Two leaf chains raise the inner stage of a forklift mast. I need the piece that holds their ends: one at the moving end and one at the fixed end of the chain pair, so two per truck and 240 a year.

It sits on the rear face of a flat, upright steel cross-tie, 20 mm thick. Taking the tie's middle and its rear face as datum, the chains end in M16 studs 200 mm to each side and 18 mm behind the face. Each pulls straight up with 16 kN. Fitters set the chain length with nuts above and below, 24 mm across flats, and must be able to turn them. A cable passes 224 mm to one side of the middle, so stay inside that.

Each stud pulls on a short shelf, only 18 mm from the tie, so a plain bar welded along its whole length is enough. Separate brackets would take more fitting and could end up at different heights.

I cut it by laser from 25 mm S355, 440 mm long and 38 mm deep. That leaves 20 mm of steel from each hole's centre to the ends and to the rear edge, and stays 4 mm clear of the cable. The holes are 17.5 mm, so the studs can find their own line.

If only 40 mm of length round each stud works, the root sees 16,000 × 18 / 4,167 = 69 MPa, so the chain's pull hardly bends it. A nut's flat stands 6 mm off the tie, which lets a spanner be set on it from behind. But its corners turn within 4 mm of the tie, so a usual 6 mm fillet weld along square edges would lie under the nut and foul it by 2 mm. After cutting, both long edges at the tie therefore get a 5 mm bevel, which the weld fills and which is ground flush round the studs. A bevel of that size leaves 4 mm of steel beside each hole, so the weld doesn't melt into it. With 15 mm left unwelded between the two bevels, the root sees 16,000 × 18 / 3,267 = 88 MPa, which is still low. The two rear corners are rounded to 10 mm.

CAD program (CadQuery, mm):

```python
"""Main anchor bar."""

import cadquery as cq

SIDES = (-1, 1)
PLATE = 25
RAIL_D = 170
MAST_X = 801
MAST_BACK = MAST_X + RAIL_D / 2
TIE_T = 20
SHEAVE_Y = 200
ANCHOR_X = 924
ANCHOR_BEVEL = 5
CLEAR = {3: 3.2, 5: 5.5, 6: 6.6, 8: 9, 10: 11, 12: 13.5, 14: 15.5, 16: 17.5}

y = SHEAVE_Y
x = ANCHOR_X - MAST_BACK - TIE_T

result = (
    cq.Workplane("XY")
    .box(2 * x + 2, 2 * (y + 20), PLATE, centered=(False, True, False))
    .edges("|Z and >X")
    .fillet(10)
    .faces(">Z")
    .workplane(origin=(0, 0, 0))
    .pushPoints([(x, s * y) for s in SIDES])
    .hole(CLEAR[16])
    # The welds fill both bevels and are ground flush round the studs, so that the nuts can turn
    .edges("|Y and <X")
    .chamfer(ANCHOR_BEVEL)
)
```
